- Encloses the encoder at the rear of a stepper motor, to IP54, and lets its cable out.
- Datum: the bell's seat and the shaft axis; heights run rearward.
- Bell: a round register, 71.92 mm across and 3 mm high; four M3 threads on an 88 mm circle, every 90 degrees from the horizontal, 5.3 mm deep.
- Seal ring supplied: 72 mm bore, 1.5 mm cord.
- Inside: a board 66 mm across up to 4.6 mm; a turning shaft end up to 17.5 mm; loose cores up to about 18.5 mm.
- Cable gland: M12 x 1.5, 15 mm across flats, standing out 22 mm. Seen from behind, it points to the left, 35 degrees below the horizontal.
- Room: within the motor's 110 mm square, gland included, and 40 mm high.
- Must come off for service. 10,000 a year.

A thread for the gland, a true seat for the seal and ten thousand pieces point to a die casting in A380, turned only at its open end.

The cup is 22 mm high with an end wall of 2.5 mm, which leaves 19.5 mm inside for the shaft end and the cores. A 72 mm bore slips over the register and centres it. The seal ring lies in a rebate 76 mm across and 1.2 mm deep, so the 1.5 mm cord is squeezed by 20% and fills about 72% of the space.

Four ears carry the screws on a rim 3.5 mm thick. An M3 x 8 enters the bell by 4.5 mm and doesn't bottom.

The thin wall can't hold an M12 thread, so a flat pad thickens it to nearly 5 mm, about three turns. Its spot face lies 40 mm from the axis. The gland then ends at 62 mm on its slant, still within the 110 mm square.

The model, in build123d:

```python
"""Encoder cover. z = 0 is the bell's seat, and z runs rearward.

The gland is drawn toward +x. On the motor the cover is turned by GLAND_ANGLE, anticlockwise from the right as seen from behind.
"""

import math
from functools import cache
from build123d import *

FRAME = 110
STOCK = 0.5  # left on faces that are turned
DRAFT, CORE_DRAFT = 1.1, 2.2
LAND_Z, POST_Z = 25, 28  # on the bell, from its joint with the stator: the cover's seat, and the top of the register
COVER_BORE, COVER_H, COVER_WALL = 72, 22, 2.5
COVER_RIM_D, COVER_RIM_T, EAR_PCD, EAR_D = 84, 3.5, 88, 9
GLAND_X, GLAND_Z, GLAND_PAD, GLAND_SEAT_D, GLAND_ANGLE = 40, 12.5, 20, 17.5, 215
REBATE_D = 76
REBATE_H = 1.2
M3_HOLE = 3.4


def polar(radius, angle):
    return Vector(radius, 0).rotate(Axis.Z, angle)


UP = (Align.CENTER, Align.CENTER, Align.MIN)


def disc(d):
    with BuildSketch() as section:
        Circle(d / 2)
    return section.sketch


def sharp(sketch):
    """The corners of a sketch at which two edges meet at an angle."""
    def ways(v):
        return [e.tangent_at(0 if (e @ 0 - Vector(v)).length < 1e-5 else 1) for e in sketch.edges() if e.distance_to(v) < 1e-5]
    return [v for v in sketch.vertices() if Vector.cross(*ways(v)).length > 0.05]


def half_section(*points, rounded=(), radius=1):
    """A profile of (radius, z) points for a revolve about z; the corners listed in rounded get a radius."""
    with BuildSketch() as profile:
        with BuildLine():
            Polyline(*points, close=True)
        make_face()
        if rounded:
            fillet([v for v in profile.vertices() if any(math.dist((v.X, v.Y), points[k]) < 1e-6 for k in rounded)], radius)
    return Plane.XZ * profile.sketch


def at_z(edges, z):
    return [e for e in edges if abs(e.bounding_box().min.Z - z) < 1e-4 and abs(e.bounding_box().max.Z - z) < 1e-4]


def tapered(sketch, start, end, angle=CORE_DRAFT, tip_r=0):
    """A sketch drawn out from z = start to z = end, narrowing by the draft; tip_r rounds the far edge."""
    with BuildPart() as prism:
        extrude(Pos(Z=start) * sketch, abs(end - start), dir=(0, 0, end - start))
        sides = [f for f in prism.faces() if abs(f.normal_at().Z) < 1e-6]
        draft(sides, Plane((0, 0, start), z_dir=(0, 0, end - start)), angle)
        if tip_r:
            fillet(at_z(prism.edges(), end), tip_r)
    return prism.part


def cover_outline(start=0):
    """The encoder cover's rim with its four ears."""
    with BuildSketch() as rim:
        Circle(COVER_RIM_D / 2)
        with PolarLocations(EAR_PCD / 2 - 4, 4, start):
            SlotCenterToCenter(8, EAR_D)
        fillet(sharp(rim), 2)
    return rim.sketch


COVER_EARS = [polar(EAR_PCD / 2, 90 * k - GLAND_ANGLE) for k in range(4)]


@cache
def encoder_cover_casting():
    bore, cup, face = COVER_BORE / 2 - STOCK, COVER_BORE / 2 + COVER_WALL, -STOCK
    with BuildSketch() as pad:
        with Locations((GLAND_X + 2 * STOCK, 0)):
            RectangleRounded(12, GLAND_PAD, 2, align=(Align.MAX, Align.CENTER))
    with BuildPart() as cover:
        add(tapered(cover_outline(-GLAND_ANGLE), face, COVER_RIM_T))
        revolve(half_section((0, 0), (cup + 2, 0), (cup + 2, COVER_RIM_T), (cup, COVER_RIM_T), (cup - 0.6, COVER_H), (0, COVER_H), rounded=(3,)), Axis.Z)
        fillet(at_z(cover.edges(), COVER_H), 3.5)
        add(tapered(pad.sketch, face, COVER_H, DRAFT, tip_r=1))
        add(tapered(disc(2 * bore + 0.4), face, COVER_H - COVER_WALL, tip_r=1.5), mode=Mode.SUBTRACT)
    return cover.part


COVER_REGISTER = POST_Z - LAND_Z + 0.5

bore = COVER_BORE / 2
with BuildPart() as cover:
    add(encoder_cover_casting())
    # Turned: face, the O-ring's rebate and the register
    revolve(half_section((0, -5), (FRAME, -5), (FRAME, 0), (REBATE_D / 2, 0), (REBATE_D / 2, REBATE_H), (bore + 0.3, REBATE_H),
                         (bore, REBATE_H + 0.3), (bore, COVER_REGISTER), (0, COVER_REGISTER)), Axis.Z, mode=Mode.SUBTRACT)
    with Locations(COVER_EARS):
        Cylinder(M3_HOLE / 2, COVER_RIM_T, align=UP, mode=Mode.SUBTRACT)
    # Spot face and M12 x 1.5 thread for the gland
    with Locations(Location((GLAND_X, 0, GLAND_Z), (0, 90, 0))):
        Cylinder(GLAND_SEAT_D / 2, 2, align=UP, mode=Mode.SUBTRACT)
        Cylinder(6, 9, align=(Align.CENTER, Align.CENTER, Align.MAX), mode=Mode.SUBTRACT)

result = cover.part
```
